Please design the barrel in which a reagent pump's piston runs. Each millimetre of stroke must deliver the same volume, and water, ethanol, bleach and dilute acid all touch it.

Datum is the floor of the valve block's socket, 19 mm in diameter and 15 mm deep, in soft fluoropolymer; the joint must hold 2 bar. The piston's wiping lip measures 16.08 mm free and travels from 6.6 to 56.3 mm. The piston is put in from above, and its 60 mm long shank needs guiding. When it rises, its lip drags the barrel upward with some 7 N.

A housing drops over the barrel. It has a web between 22.5 and 24.5 mm with a 19.7 mm hole, whose lower edge is chamfered 1 mm at 45°. Above that, a moving tube leaves 19.6 mm of room, up to a height of 94 mm. Our glass shop grinds round surfaces only. We use 8,000 a year.

Borosilicate tube resists the reagents and can be honed true, so I hone the bore to 16.0 mm and the lip runs with 0.08 mm of interference. The outside is 19.2 mm: 0.2 mm tight in the socket, and 0.2 mm clear of the moving tube on each side. That leaves a 1.6 mm wall, in which 2 bar raises a hoop stress of only 1 MPa.

The press fit alone might creep loose under the lip's drag. A groove or thread is ruled out, so the tube is swelled in the flame, with the crest 1.1 mm below the housing's web. The swelling is about 22 mm across and can't pass the 19.7 mm hole. Its rounded flanks suit flame work. The upper one reaches into the chamfer of the web's hole and has only 0.1 mm to rise before it touches, which is less than flame work holds; so the foot is ground last, to a gauge that sits on this flank as the web does.

The barrel is 92 mm long. With the piston fully up, nearly 40 mm of its length is still guided. The mouth flares by 0.7 mm on the radius over 2.5 mm, so that the lip enters without being cut. The foot is ground, and the glass is annealed before grinding.

CAD program (CadQuery, mm):

```python
"""Cylinder."""

import cadquery as cq

SNUG = 0.2
FLOOR_Z = 210
CYLINDER_TOP = 302
FOOT_Z = 236
BORE = 16
CYLINDER_D = 19
FLARE = (0.7, 2.5)
WEB_Z = FOOT_Z - 3.5
SWELL = 2.2

r = (CYLINDER_D + SNUG) / 2
swell = WEB_Z - 1.1 - FLOOR_Z
high = CYLINDER_TOP - FLOOR_Z

outline = (
    cq.Sketch()
    .polygon(
        [
            (BORE / 2, 0),
            (r, 0),
            (r, swell - SWELL),
            (r + SWELL, swell),
            (r, swell + SWELL),
            (r, high),
            (BORE / 2 + FLARE[0], high),
            (BORE / 2, high - FLARE[1]),
            (BORE / 2, 0),
        ]
    )
    .vertices(
        cq.selectors.BoxSelector(
            (r - 0.1, swell - SWELL - 0.1, -1),
            (r + SWELL + 0.1, swell + SWELL + 0.1, 1),
        )
    )
    .fillet(1.6)
    .reset()
)

# precision bore with a flared mouth
cylinder = cq.Workplane("XZ").placeSketch(outline).revolve(360, (0, 0, 0), (0, 1, 0))

result = cylinder
```
